A drone carries its parcels in a light box, lifted by a metal hanger at each end. This panel closes one end and passes the load from the box's wrapper to the hanger.

Datum: the box's top, on the centre line. The wrapper is a sleeve 1.5 mm thick, 297 mm wide and 261 mm high inside. Its top has a notch 151 mm wide for the hanger. The hanger is a 2 mm plate, 150 mm wide, that lies against the panel's inner face down to 42 mm below datum. It has four 4.1 mm holes, 28 mm below datum, at 20 and 60 mm either side of centre.

If the other end lets go first, this one briefly holds the whole 17.3 kg, or 170 N. Showers, −20 to 35 °C. 80 a year, and they must be cheap to replace.

The panel is 1.5 mm card, cut flat and folded like the sleeve that it closes, so it glues well and costs little.

Flanges 25 mm wide fold inward on all four sides and are glued to the sleeve. They stop short of the corners, so no two overlap. At the top they begin 78 mm from the centre, to pass the 150 mm hanger. Between them the panel runs straight up through the notch, level with the box's top, and backs the hanger over its full depth.

Four rivets clamp the hanger. If they alone held 170 N, each hole would bear 43 N on 4.1 × 1.5 mm, about 7 MPa, which is a lot for damp card. The hanger is therefore glued as well. Over 150 × 42 mm the bond sees only 0.03 MPa.

The part in CadQuery (millimetres):

```python
"""Box end."""

import cadquery as cq

RIVET_D = 4
BOX_W = 300
BOX_H = 264
BOX_T = 1.5
BOX_FLANGE = 25
HANGER_L = 150
HANGER_RIVETS = (-60, -20, 20, 60)
HANGER_RIVET_Z = -28
RIVET_HOLE = RIVET_D + 0.1

BOX_FOLD = 2 * BOX_T                             # a crease's outer radius
BOX_TAB = HANGER_L / 2 + 3                       # where an end's top flanges begin, beside the hanger


def bent_strip(plane, corner, web, side=1):
    """The section of a sheet that is bent square at an outer corner: a flange along -x and a web along y, up or down by side."""
    return (
        cq.Workplane(plane, origin=corner)
        .moveTo(-BOX_FLANGE, 0)
        .lineTo(-BOX_FOLD, 0)
        .tangentArcPoint((0, side * BOX_FOLD), relative=False)
        .lineTo(0, side * web)
        .lineTo(-BOX_T, side * web)
        .lineTo(-BOX_T, side * BOX_FOLD)
        .tangentArcPoint((-BOX_FOLD, side * BOX_T), relative=False)
        .lineTo(-BOX_FLANGE, side * BOX_T)
        .close()
    )


def make_box_end():
    """Origin in its outer face, level with the box's top; its flanges are glued into the box on all four sides."""
    wide, top, low = BOX_W / 2 - BOX_T, -BOX_T, BOX_T - BOX_H
    end = (
        bent_strip("XY", (0, -wide, low + BOX_FOLD), wide)
        .extrude(top - low - 2 * BOX_FOLD)
        .mirror("XZ", union=True)
    )
    bottom_flange = bent_strip("XZ", (0, 0, low), BOX_FLANGE).extrude(wide - BOX_FOLD, both=True)
    top_flange = bent_strip("XZ", (0, -BOX_TAB, top), BOX_FLANGE, -1).extrude(wide - BOX_FOLD - BOX_TAB)
    hanger_tab = cq.Workplane("XY", origin=(-BOX_T, 0, -BOX_FLANGE)).box(
        BOX_T, HANGER_L, BOX_FLANGE, centered=(False, True, False)
    )
    rivet_holes = (
        cq.Workplane("YZ")
        .pushPoints([(y, HANGER_RIVET_Z) for y in HANGER_RIVETS])
        .circle(RIVET_HOLE / 2)
        .extrude(-BOX_T)
    )
    return (
        end.union(bottom_flange)
        .union(top_flange)
        .union(top_flange.mirror("XZ"))
        .union(hanger_tab)
        .cut(rivet_holes)
    )


result = make_box_end()
```
